- Anchors six guitar strings and passes their vibration to a thin cedar top, so low mass matters.
- Datum: the top's surface under the saddle's crown; X to the treble side, Y to the neck.
- Solid wood for gluing: 216 x 50 mm with round ends, centred at Y -8.5.
- It holds a saddle 76 mm long and 2.5 mm thick, whose foot is 3 mm above the top. The saddle must stay in unstrung but pull out by hand.
- Strings at X ±5.7, ±17.1 and ±28.5, 0.7 to 1.1 mm thick, cross the saddle 10.2 to 12 mm up.
- Each pulls towards the neck with up to 75 N for years. They are tied on by hand; the three treble strings are smooth and slip easily.
- 24 a year.

The pull tries to peel the back edge off the top. I spread it over 186 x 29 mm: 450 N x 12 mm / 26,100 mm³ gives 0.2 MPa, low for a wood glue joint. Rosewood is hard enough for string holes and is routed from one blank.

Only the middle 85 mm needs height. The wings are 4.5 mm at most and thin to 2 mm at their edges, which saves mass.

The saddle slot is 4.5 mm deep and 0.02 mm narrower than the saddle, for a push fit. Behind it a valley, cut down to 2 mm, lets the strings climb steeply to the saddle and press it down.

The tie block is 7 mm high and 11 mm wide, with rounded top edges where strings wrap over. Its 1.5 mm holes are drilled 4 mm up. Each treble string gets a second hole 4 mm beside the first, so it can be passed through twice; that makes nine.

The model, in FreeCAD:

```python
"""Bridge. Y = 0 is the saddle's crown. Each treble string has a second hole, nine in all."""

import FreeCAD as App
import Part
from FreeCAD import Vector

BRIDGE_L, BRIDGE_FRONT, BRIDGE_BACK, CENTRE_L = 186, 6, 23, 85
WING_H, WING_EDGE, WING_SLOPE, MOUND_H, MOUND_BEVEL = 4.5, 2, 18, 7.5, 2.5
TIE_H, TIE_W, TIE_R, VALLEY_H, VALLEY_W = 7, 11, 1, 2, 7.5
SADDLE_L = 76
SADDLE_T = 2.5
SADDLE_FLOOR = 3
SADDLE_GRIP = 0.02
TIE_HOLE_D, TIE_HOLE_Z, TWIN_HOLE = 1.5, 4, 4
BRIDGE_SPAN = 57
BRIDGE_X = [BRIDGE_SPAN * (k / 5 - 0.5) for k in range(6)]
TIE_HOLES = BRIDGE_X + [x + TWIN_HOLE for x in BRIDGE_X[3:]]

tie_y = TIE_W - BRIDGE_BACK


def make_slot(length, width, y, z, height):
    """Upright round-ended bar along X, length over its ends."""
    r = width / 2
    x = length / 2 - r
    wire = Part.Wire([
        Part.LineSegment(Vector(-x, y - r, z), Vector(x, y - r, z)).toShape(),
        Part.Arc(Vector(x, y - r, z), Vector(x + r, y, z), Vector(x, y + r, z)).toShape(),
        Part.LineSegment(Vector(x, y + r, z), Vector(-x, y + r, z)).toShape(),
        Part.Arc(Vector(-x, y + r, z), Vector(-x - r, y, z), Vector(-x, y - r, z)).toShape(),
    ])
    return Part.Face(wire).extrude(Vector(0, 0, height))


x0 = -BRIDGE_L / 2
back_top = Vector(x0, -BRIDGE_BACK, WING_EDGE)
back_bottom = Vector(x0, -BRIDGE_BACK, 0)
front_bottom = Vector(x0, BRIDGE_FRONT, 0)
front_top = Vector(x0, BRIDGE_FRONT, WING_EDGE)
crown = Vector(x0, (BRIDGE_FRONT - BRIDGE_BACK) / 2, WING_H)
wings = Part.Face(Part.Wire([
    Part.LineSegment(back_top, back_bottom).toShape(),
    Part.LineSegment(back_bottom, front_bottom).toShape(),
    Part.LineSegment(front_bottom, front_top).toShape(),
    Part.Arc(front_top, crown, back_top).toShape(),
])).extrude(Vector(BRIDGE_L, 0, 0))

# The wings slope down to their ends: the two slopes meet in a ridge above the middle
ridge_z = WING_EDGE + BRIDGE_L / 2 * (WING_H - WING_EDGE) / WING_SLOPE
points = [(-BRIDGE_L / 2, 0), (BRIDGE_L / 2, 0), (BRIDGE_L / 2, WING_EDGE),
          (0, ridge_z), (-BRIDGE_L / 2, WING_EDGE)]
slopes = Part.Face(Part.makePolygon(
    [Vector(x, -2 * BRIDGE_BACK, z) for x, z in points + points[:1]]
)).extrude(Vector(0, 4 * BRIDGE_BACK, 0))

points = [(-BRIDGE_BACK, 0), (BRIDGE_FRONT, 0), (BRIDGE_FRONT, MOUND_H - MOUND_BEVEL), (BRIDGE_FRONT - MOUND_BEVEL, MOUND_H),
          (tie_y + VALLEY_W, MOUND_H), (tie_y + VALLEY_W, WING_H), (tie_y, WING_H), (tie_y, TIE_H), (-BRIDGE_BACK, TIE_H)]
centre = Part.Face(Part.makePolygon(
    [Vector(-CENTRE_L / 2, y, z) for y, z in points + points[:1]]
)).extrude(Vector(CENTRE_L, 0, 0))
tie_edges = [e for e in centre.Edges
             if abs(e.Length - CENTRE_L) < 1e-4 and abs(e.CenterOfMass.z - TIE_H) < 1e-4]
centre = centre.makeFillet(TIE_R, tie_edges)

valley = make_slot(SADDLE_L, VALLEY_W, tie_y + VALLEY_W / 2, VALLEY_H, MOUND_H)

saddle_w = SADDLE_T - SADDLE_GRIP
saddle_slot = make_slot(SADDLE_L + saddle_w, saddle_w, 0, SADDLE_FLOOR, MOUND_H)

tie_holes = [
    Part.makeCylinder(TIE_HOLE_D / 2, TIE_W, Vector(x, -BRIDGE_BACK, TIE_HOLE_Z), Vector(0, 1, 0))
    for x in TIE_HOLES
]

result = wings.common(slopes).fuse(centre).removeSplitter()
result = result.cut(valley).removeSplitter()
result = result.cut(saddle_slot).cut(tie_holes).removeSplitter()
Part.show(result)
```
